Under thrust, the two front arms of our drone pull the lower ends of their hinge pins apart, and the plastic hull shouldn't carry that alone. Design a link between them; 30,000 a year.

Datum: midway between the pins, on the face they stand on. The pins are at x = ±37.5 and 4.96 mm across. Each motor lifts with up to 3.2 N at 124 mm from its pin. The arm's bush is 17.25 mm long, so each pin's foot is pulled with 23 N, about 20 N of it along the link.

The bush, 6.4 mm across at its lower end, stands on your part and turns through 119°. Bush and link share a height of 17.8 mm, and I want at least 0.2 mm of end play left. Between x = 22 and 28.5 on each side, the link passes a slot in the hull that reaches 2.5 mm forward of the pins' line; wires use the space behind it. A compass sits 14 mm above.

There is 0.55 mm of height beside the bush, so this is a sheet part: 0.3 mm thick, leaving 0.25 mm of end play.

The strip is 4 mm wide, 2 mm to each side of the pins' line, so it clears the slot's front edge by 0.5 mm and leaves the rear to the wires. At 20 N its 1.2 mm² carry 17 MPa, and it stretches less than 0.01 mm. A thin steel strip is enough because thrust loads it in tension.

The ends widen to eyes 10 mm across with 5 mm holes. The metal beside each hole is 1.5 mm², more than in the strip, and the eye also serves as the bush's thrust washer. Stainless 304 gives a hard, rust-free face for that and is nearly non-magnetic, which suits the compass.

One stroke of a compound die pierces and blanks it, so the holes' spacing comes from the tool. The burr should face down, away from the turning bush, but the link looks the same and fits either way up. So its outline and holes are deburred before assembly.

The part in CadQuery (millimetres):

```python
"""Shoulder tie."""

import cadquery as cq


def pair(x, y):
    return [(x, y), (-x, y)]


SHIM_D, SHIM_T, TIE_W = 10, 0.3, 4
FRONT_ARM_X = 37.5
PIVOT_D = 5


def tie_outline():
    x, eye, waist = FRONT_ARM_X, SHIM_D / 2, TIE_W / 2
    end = [(x - eye - 3, -waist), (x - eye + 1, -eye), (x + eye, -eye), (x + eye, eye), (x - eye + 1, eye), (x - eye - 3, waist)]
    return end + [(-px, -py) for px, py in end]


tie = (
    cq.Workplane("XY")
    .polyline(tie_outline())
    .close()
    .extrude(SHIM_T)
    .edges("|Z and (not (<X or >X))")
    .fillet(3)
    .edges("|Z and (<X or >X)")
    .fillet(SHIM_D / 2 - 0.5)
    .faces(">Z")
    .workplane(origin=(0, 0, 0))
    .pushPoints(pair(FRONT_ARM_X, 0))
    .hole(PIVOT_D)
)

result = tie
```
